Close a sub-micro servo over its gears, which must stay visible, and carry it on two 1.7 mm screws 24.2 mm apart in a tray; 200,000 a year. From the centre of the 20 × 8.2 mm seam (z = 0) the cover guides a 4.0 mm output journal at x = 5.6, shoulder at z = 8.15 and horn from 9.3, under up to 30 N of side load, and stops its 130° lug, which points to +x at centre and lies between z = 6.9 and 8.15, at 95° either way. It also steadies a 0.8 mm pin at x = 1.3 ending at z = 7.2 and a 0.7 mm pin at −2.83 ending at 4.4, whose gear (top at 0.9) must not rise; wheels up to 6.7 mm across turn on the output's axis, up to z = 6.9; on the 0.8 mm pin turn a 6.8 mm wheel up to the seam, a 6.5 mm wheel up to 2.5 and a 3.1 mm pinion up to 6.05; the deck below has 0.9 mm holes at x = −1.5, y = ±3.2, and four 1 mm tapping screws come from below on 18.1 × 5.2 mm, tips at 3.1.

Clear tinted ABS shows the gears and takes tapping screws. It is moulded, parted under the ears, with walls near 1 mm that thin where a wheel or screw passes; scallops round the wheels give them room.

The turret's roof is the output bearing, 4.06 mm for the 4.0 mm journal. One rib 40° wide inside the turret stops the lug on both sides: 360 − 130 − 40 leaves 190° of travel.

The pins locate the cover. The 0.8 mm pin has a round seat with 0.02 mm of play. The other seat is a slot with 0.1 mm more each way along the line of the pins, because two mouldings never agree exactly on a centre distance. The 0.7 mm pegs stay loose in their holes and only limit a knock.

A half sleeve hangs from the roof to 0.1 mm above the small pin's gear and keeps it down. The screw pilots are 0.8 mm across and give two diameters of full thread.

CAD program (CadQuery, mm):

```python
"""Top cover. Gear cover with turret, lobe and mounting ears; z = 0 is the upper seam."""

from math import cos, radians, sin, tan
import cadquery as cq

BODY_L, BODY_W, BODY_H = 20, 8.2, 17.3
UPPER_SEAM = 12.9
CORNER_R, EDGE_R = 0.8, 0.2
WALL = 1.05
END_WALL = 1.2
WELL_DEPTH, CEILING_R = 0.9, 0.15  # the deck is the floor of a well for the lowest gears
DRAFT = 0.5
TURRET_D, TURRET_TOP = 8.6, 22.2
LOBE_D, LOBE_TOP = 5.0, 20.1
PIP_D, PIP_H = 2.2, 0.6
EAR_SPAN, EAR_W, EAR_T, EAR_ROOT_R = 27.8, 7.8, WALL, 0.4
EAR_HOLE_D, EAR_PITCH = 1.8, 24.2
SCREW_PITCH_X, SCREW_PITCH_Y = 18.1, 5.2
PILOT_D = 0.8
PILOT_DEPTH = 3.6
POST_R = 1.1
POST_ROOT_R = 0.3
PEG_X, PEG_PITCH, PEG_POST_D = -1.5, 6.4, 1.1
PEG_D, PEG_H = 0.7, 0.8  # they enter last, when the spline and the pressed pins have led the cover down
SEAT_FLOAT = 0.1  # each way: the small pin's seat in the cover is a slot that points at the main pin's round one
SEAT_PLAY = 0.02
END_PLAY = 0.1
LEAD_IN, FINE_LEAD_IN = 0.3, 0.15  # the fine one where the wall is too thin for more
OUTPUT_X = 5.6
TO_SECOND = dict(module=0.15, pinion_teeth=11, wheel_teeth=44)
TO_THIRD = dict(module=0.2, pinion_teeth=11, wheel_teeth=32)
MAIN_PIN_X = OUTPUT_X - TO_THIRD["module"] * (TO_THIRD["pinion_teeth"] + TO_THIRD["wheel_teeth"]) / 2
SMALL_PIN_X = MAIN_PIN_X - TO_SECOND["module"] * (TO_SECOND["pinion_teeth"] + TO_SECOND["wheel_teeth"]) / 2
CHAMBER_D, FOURTH_ROOM_D, LOBE_ROOM_D = 6.9, 6.7, 3.3  # round the large wheels and the last pinion
WELL_D = 7.0
SLEEVE_D = 3.4
FIRST_FACE, SECOND_FACE, THIRD_FACE, FOURTH_FACE = 0.6, 0.7, 0.8, 1.3
WHEEL_GAP, TIP_GAP, THRUST_H = 0.2, 0.15, 0.2  # the wheels stay apart at the end of their play and tilt
DECK_Z = UPPER_SEAM - WELL_DEPTH
SECOND_Z = DECK_Z + THRUST_H
THIRD_Z = SECOND_Z + SECOND_FACE + WHEEL_GAP
FOURTH_Z = THIRD_Z + THIRD_FACE + WHEEL_GAP
OUTPUT_Z = FOURTH_Z + FOURTH_FACE + WHEEL_GAP
FIRST_Z = (SECOND_Z + SECOND_FACE + FOURTH_Z + FIRST_FACE) / 2  # its top: it hangs pinion down, its wheel midway between the second and the fourth
SMALL_PIN_D, SMALL_PIN_L, SMALL_PIN_Z = 0.7, 6, 11.3
MAIN_PIN_D, MAIN_PIN_L, MAIN_PIN_Z = 0.8, 9.5, 10.6
JOURNAL_D, JOURNAL_PLAY, BEARING_EDGE, HUB_D = 4.0, 0.06, 0.1, 4.7
DRUM_D, DRUM_Z = 6.4, 19.3  # the smooth band over the teeth, which ties their ends together
DRUM_H = 0.5  # above this the band is open on the lobe's side, for the stop rib
STOP_ANGLE = 40


def polar(radius, angle):
    return radius * cos(radians(angle)), radius * sin(radians(angle))


def sector(origin, inner_r, outer_r, start, end, height):
    middle = (start + end) / 2
    return (
        cq.Workplane("XY", origin=origin)
        .moveTo(*polar(inner_r, start))
        .threePointArc(polar(inner_r, middle), polar(inner_r, end))
        .lineTo(*polar(outer_r, end))
        .threePointArc(polar(outer_r, middle), polar(outer_r, start))
        .close()
        .extrude(height)
    )


def room_outline(inset):
    """The inside of a case moulding: a rectangle less the four screw posts."""
    posts = [
        cq.Location((side * SCREW_PITCH_X / 2, y, 0), (0, 0, turn))
        for side, turn in ((-1, 180), (1, 0))
        for y in (-SCREW_PITCH_Y / 2, SCREW_PITCH_Y / 2)
    ]
    return (
        cq.Sketch()
        .rect(BODY_L - 2 * END_WALL - 2 * inset, BODY_W - 2 * WALL - 2 * inset)
        .push(posts)
        .circle(POST_R + inset, mode="s")
        .reset()
        .vertices()
        .fillet(POST_ROOT_R - inset)
        .reset()
    )


def lobe_outline(width, z):
    return cq.Workplane("XY", origin=((MAIN_PIN_X + OUTPUT_X) / 2, 0, z)).slot2D(OUTPUT_X - MAIN_PIN_X + width, width)


def cone(bottom_r, top_r, height, x, y=0, z=0):
    return cq.Workplane(obj=cq.Solid.makeCone(bottom_r, top_r, height, cq.Vector(x, y, z)))


def from_below(x, z):
    """A workplane that looks down, so that holes go up from it."""
    return cq.Workplane(cq.Plane((x, 0, z), (1, 0, 0), (0, 0, -1)))


height, turret, lobe = BODY_H - UPPER_SEAM, TURRET_TOP - UPPER_SEAM, LOBE_TOP - UPPER_SEAM
roof, lobe_roof, turret_roof = height - WALL, lobe - WALL, turret - WALL
over_teeth = DRUM_Z + WHEEL_GAP - UPPER_SEAM
chamber_r, bearing_r, lean = CHAMBER_D / 2, (JOURNAL_D + JOURNAL_PLAY) / 2, tan(radians(DRAFT))
main_r, small_r = (MAIN_PIN_D + SEAT_PLAY) / 2, (SMALL_PIN_D + SEAT_PLAY) / 2

# The box, its foot blended into the ears
plan = cq.Sketch().rect(BODY_L, BODY_W).vertices().fillet(CORNER_R).reset()
box = cq.Workplane("XY").placeSketch(plan).extrude(height, taper=DRAFT)
foot = cq.selectors.BoxSelector(
    (-BODY_L / 2 - 1, -BODY_W / 2 - 1, EAR_T - 0.1), (BODY_L / 2 + 1, BODY_W / 2 + 1, EAR_T + 0.1)
)
cover = (
    cq.Workplane("XY")
    .box(EAR_SPAN, 2 * BODY_W, EAR_T, centered=(True, True, False))
    .union(box)
    .edges(foot)
    .fillet(EAR_ROOT_R)
    .intersect(cq.Workplane("XY").slot2D(EAR_SPAN - 2 * EDGE_R, EAR_W - 2 * EDGE_R).extrude(height))
    .union(box)
    .edges(">Z")
    .fillet(EDGE_R)
)

# Lobe, turret and the pips over the pin seats
cover = cover.union(lobe_outline(LOBE_D, height).extrude(lobe - height, taper=DRAFT).edges(">Z").fillet(EDGE_R))
cover = cover.union(
    cone(TURRET_D / 2 + turret * lean, TURRET_D / 2, turret, OUTPUT_X).edges(">Z").fillet(EDGE_R)
)
for x, level in ((SMALL_PIN_X, height), (MAIN_PIN_X, lobe)):
    pip = cq.Workplane("XY", origin=(x, 0, level)).circle(PIP_D / 2).extrude(PIP_H).edges(">Z").fillet(EDGE_R)
    cover = cover.union(pip)

# Mounting ears
ears = cq.Workplane("XY").slot2D(EAR_SPAN, EAR_W).extrude(EAR_T).edges(">Z").fillet(EDGE_R)
ear_holes = (
    cq.Workplane("XY").pushPoints([(-EAR_PITCH / 2, 0), (EAR_PITCH / 2, 0)]).circle(EAR_HOLE_D / 2).extrude(height)
)
cover = cover.union(ears).cut(ear_holes)

# Gear room, scalloped round the wheels; its sides lean in and are rounded into the ceiling
room = (
    cq.Workplane("XY")
    .placeSketch(room_outline(0), room_outline(roof * lean).moved(cq.Location(cq.Vector(0, 0, roof))))
    .loft(ruled=True)
    .edges(">Z")
    .fillet(CEILING_R)
)
cover = cover.cut(room)
for x, r, depth in (
    (MAIN_PIN_X, WELL_D / 2, WHEEL_GAP),
    (MAIN_PIN_X, FOURTH_ROOM_D / 2, OUTPUT_Z - UPPER_SEAM),
    (OUTPUT_X, chamber_r, over_teeth),
):
    cover = cover.cut(cone(r, r - depth * lean, depth, x))
cover = cover.cut(lobe_outline(LOBE_ROOM_D, roof).extrude(lobe_roof - roof, taper=DRAFT))

# Room for the drum, and over it the lug's way, which ends on both sides of one stop rib
cover = cover.cut(
    cq.Workplane("XY", origin=(OUTPUT_X, 0, over_teeth)).circle(DRUM_D / 2 + TIP_GAP).extrude(DRUM_H)
)
way_base, way_h = (OUTPUT_X, 0, over_teeth + DRUM_H), turret_roof - over_teeth - DRUM_H
stop_rib = sector(way_base, HUB_D / 2 + TIP_GAP, chamber_r, 180 - STOP_ANGLE / 2, 180 + STOP_ANGLE / 2, way_h)
cover = cover.cut(cq.Workplane("XY", origin=way_base).circle(DRUM_D / 2 + TIP_GAP).extrude(way_h).cut(stop_rib))

# Side posts, with the pegs that enter the deck
for y in (-PEG_PITCH / 2, PEG_PITCH / 2):
    peg = cq.Workplane("XY", origin=(PEG_X, y, 0)).circle(PEG_D / 2).extrude(-PEG_H).edges("<Z").chamfer(FINE_LEAD_IN)
    cover = cover.union(cone(PEG_POST_D / 2, PEG_POST_D / 2 + roof * lean, roof, PEG_X, y)).union(peg)

# Half sleeve that keeps the first gear down, clear of the pin
cover = cover.union(
    sector(
        (SMALL_PIN_X, 0, roof),
        SMALL_PIN_D / 2 + SEAT_FLOAT + LEAD_IN + SEAT_PLAY,
        SLEEVE_D / 2,
        90,
        270,
        -(UPPER_SEAM + roof - FIRST_Z - END_PLAY),
    )
)

# Output bearing, pin seats and screw pilots, each with its lead-in underneath
cover = cover.copyWorkplane(from_below(OUTPUT_X, turret_roof)).cskHole(
    2 * bearing_r, 2 * (bearing_r + FINE_LEAD_IN), 90, depth=WALL
)
edge_r = bearing_r + BEARING_EDGE
cover = cover.cut(cone(0, edge_r, edge_r, OUTPUT_X, z=turret - edge_r))
cover = cover.copyWorkplane(from_below(MAIN_PIN_X, lobe_roof)).cskHole(
    2 * main_r, 2 * (main_r + LEAD_IN), 90, depth=MAIN_PIN_Z + MAIN_PIN_L + END_PLAY - UPPER_SEAM - lobe_roof
)
for r, depth, taper in (
    (small_r, SMALL_PIN_Z + SMALL_PIN_L + END_PLAY - UPPER_SEAM - roof, 0),
    (small_r + LEAD_IN, LEAD_IN, 45),
):
    seat = cq.Workplane("XY", origin=(SMALL_PIN_X, 0, roof)).slot2D(2 * SEAT_FLOAT + 2 * r, 2 * r)
    cover = cover.cut(seat.extrude(depth, taper=taper))
cover = (
    cover.copyWorkplane(from_below(0, 0))
    .rarray(SCREW_PITCH_X, SCREW_PITCH_Y, 2, 2)
    .cskHole(PILOT_D, PILOT_D + 2 * LEAD_IN, 90, depth=PILOT_DEPTH)
)

result = cover
```
